- Guards the inlet of a high-vacuum pump: nothing 4 mm across may fall through onto blades running just below.
- Every bit of metal costs pumping speed. At least half of the 99 mm opening must stay clear.
- It lies on a ledge, 99 mm inside, in a recess of 102.2 mm.
- A retaining ring holds its edge from above. The ring's groove begins 0.8 mm over the ledge.
- It must lift out for access to the rotor.
- Loads: dropped screws and small tools, and the rush of gas on venting.
- High vacuum, 80 °C bake; no coating, no loose burrs. 600 a year.

The groove settles the thickness: 0.8 mm sheet fills the space under the ring. Hard 301 strip springs back from a dropped screw where soft sheet would dent towards the blades.

Hexagonal cells give even webs. Each is 3 mm across flats and 3.5 mm across corners, so a 4 mm object stays out. Webs are 0.8 mm, as wide as the sheet is thick, which the laser can cut without burning them away. About 57% of the opening remains clear.

The disc is 101.8 mm, 0.2 mm clear all round in its recess. Only whole cells are cut, and they stop short of the ledge, so a solid rim lies under the ring. Electropolishing takes off the laser's burrs.

The model, in build123d:

```python
"""Inlet screen."""

from math import cos, radians
from build123d import *

LOOSE = 0.2
INLET_RECESS = 102.2
SCREEN_T, MESH, MESH_WEB, SCREEN_RIM = 0.8, 3, 0.8, 2

r = INLET_RECESS / 2 - LOOSE
pitch, rows = MESH + MESH_WEB, range(-15, 16)
centres = [Vector(i * cos(radians(30)), j + i / 2) * pitch for i in rows for j in rows]
cell = RegularPolygon(MESH / 2, 6, major_radius=False).wire()
cells = [Pos(c) * cell for c in centres if c.length < r - SCREEN_RIM - MESH / 2]
with BuildPart() as screen:
    extrude(Face(Wire.make_circle(r), cells), SCREEN_T)

result = screen.part
```
